- Reduces the motor's speed 5.3 to 1 in a model servo and carries a small steel pinion on the same axis.
- Driven by a 10-tooth pinion: module 0.3, 20 degrees, shift +0.4, full tooth thickness, 9.45 mm away. The mesh needs 0.06 mm of backlash.
- The steel pinion comes with a spigot 1.0 mm long. It has 10 stub teeth, 3.2 mm over the tips and 2.49 mm at the roots, and its end is level with the wheel's underside. It runs on the axle; the wheel doesn't.
- Room: a fixed post begins 8.4 mm from the axis. A deck lies 0.25 mm below, and another gear passes 1.5 mm above the underside.
- 27 mN m at stall, about 4,300 rpm, in grease.
- 30,000 a year.

With 10 teeth driving, the ratio gives 53. The shift has to be -0.4 to keep the 9.45 mm centres, and the tip radius comes to 8.13 mm, 0.27 mm clear of the post. All the backlash comes off this wheel, whose teeth can spare it better than a 10-tooth pinion's.

The tooth force is 27 / 7.95 = 3.4 N, so a face of 1.0 mm in brass is ample, and it leaves 0.5 mm to the gear above. The wheel is turned from bar and hobbed.

The centre is drilled, then broached to the outline of the stub teeth with 0.04 mm of press, so the torque passes through tooth shapes and not by friction alone. The hole keeps off the pinion's roots. A recess underneath, 13 mm across and 0.3 deep, leaves a 0.7 mm web.

The part in CadQuery (millimetres):

```python
"""First wheel."""

import math
import cadquery as cq


class Stage:
    def __init__(self, module, pinion, wheel, shift, angle, backlash):
        self.module, self.pinion, self.wheel = module, pinion, wheel
        self.shift, self.angle, self.backlash = shift, angle, backlash


class Gear:
    def __init__(self, module, teeth, shift, angle, backlash):
        self.module, self.teeth = module, teeth
        self.shift, self.angle, self.backlash = shift, angle, backlash


STAGE_1 = Stage(0.3, 10, 53, 0.4, 20, (0, 0.06))
STAGE_2 = Stage(0.3, 10, 50, 0.4, 20, (0, 0.06))
TOOTH_CHAMFER = 0.15
STUB_HEIGHT = 0.4  # teeth left on a pinion's spigot, above the root
STUB_CLEAR = 0.15  # the wheel's hole keeps off the pinion's roots
STUB_PRESS = 0.04  # across the stub teeth


def pinion_of(stage):
    return Gear(stage.module, stage.pinion, stage.shift, stage.angle, stage.backlash[0])


def wheel_of(stage):
    return Gear(stage.module, stage.wheel, -stage.shift, stage.angle, stage.backlash[1])


WHEEL_1_FACE = 1.0
WHEEL_1_RECESS = (13.0, 0.3)  # underneath


def turned(points):
    """A half section (radius, height), to be revolved about z."""
    return cq.Workplane("XZ").polyline(points).close()


def tip_radius(gear):
    return gear.module * (gear.teeth / 2 + 1 + gear.shift)


def root_radius(gear):
    return gear.module * (gear.teeth / 2 - 1.25 + gear.shift)


def base_radius(gear):
    return gear.module * gear.teeth / 2 * math.cos(math.radians(gear.angle))


def stub_radius(gear):
    return round(root_radius(gear) + STUB_HEIGHT, 1)


def pilot_diameter(gear):
    """The drilled hole in the wheel that takes this pinion."""
    return round(2 * (root_radius(gear) + STUB_CLEAR) - 0.1, 1)


def half_tooth(gear, radius, thinner=0):
    """Half the angle that an involute tooth takes at a radius."""
    alpha = math.radians(gear.angle)
    there = math.acos(min(1, base_radius(gear) / radius))
    thick = gear.module * (math.pi / 2 + 2 * gear.shift * math.tan(alpha)) - gear.backlash - thinner
    return thick / (gear.module * gear.teeth) + math.tan(alpha) - alpha - math.tan(there) + there


def polar(radius, angle):
    return radius * math.cos(angle), radius * math.sin(angle)


def tooth_gaps(gear, face):
    """The gaps between the teeth; a tooth stands on +x."""
    module, teeth = gear.module, gear.teeth
    root, tip, middle = root_radius(gear), tip_radius(gear) + 0.02, math.pi / teeth
    start = base_radius(gear)  # the flanks run straight from here down to the root
    radii = [start + (tip - start) * k / 4 for k in range(5)]
    lower, upper = [
        [polar(r, way * (middle - half_tooth(gear, r))) for r in radii] for way in (-1, 1)
    ]
    foot = middle - half_tooth(gear, start)
    gap = (
        cq.Workplane("XY")
        .moveTo(*polar(root, -foot))
        .lineTo(*lower[0])
        .spline(lower[1:], includeCurrent=True)
        .lineTo(tip + module, 0)
        .lineTo(*upper[-1])
        .spline(upper[-2::-1], includeCurrent=True)
        .lineTo(*polar(root, foot))
        .threePointArc((root, 0), polar(root, -foot))
        .close()
        .extrude(face)
        .val()
    )
    return (
        cq.Workplane("XY")
        .polarArray(0, 180 / teeth, 360, teeth)
        .eachpoint(lambda loc: gap.moved(loc), True)
    )


def stub_outline(gear):
    """The broached hole that grips a pinion's stub teeth."""
    inner, outer = root_radius(gear) + STUB_CLEAR, stub_radius(gear) - STUB_PRESS / 2
    side = [(r, half_tooth(gear, r, STUB_PRESS)) for r in (inner, (inner + outer) / 2, outer)]
    tooth = [(r, -a) for r, a in side] + side[::-1]
    return [polar(r, a + 2 * math.pi * k / gear.teeth) for k in range(gear.teeth) for r, a in tooth]


def rim(gear, z0, z1):
    """The outside of a toothed blank, chamfered at both faces."""
    r, c = tip_radius(gear), TOOTH_CHAMFER
    return [(r - c, z0), (r, z0 + c), (r, z1 - c), (r - c, z1)]


def wheel(section, gear, face, pinion):
    broach = cq.Workplane("XY").polyline(stub_outline(pinion)).close().extrude(max(z for _, z in section))
    return (
        turned(section)
        .revolve(360, (0, 0), (0, 1))
        .cut(tooth_gaps(gear, face))
        .cut(broach)
    )


gear = wheel_of(STAGE_1)
face = WHEEL_1_FACE
recess = WHEEL_1_RECESS
pinion = pinion_of(STAGE_2)

hole, (across, depth) = pilot_diameter(pinion) / 2, recess

result = wheel([(hole, depth), (across / 2, depth), (across / 2, 0), *rim(gear, 0, face), (hole, face)], gear, face, pinion)
```
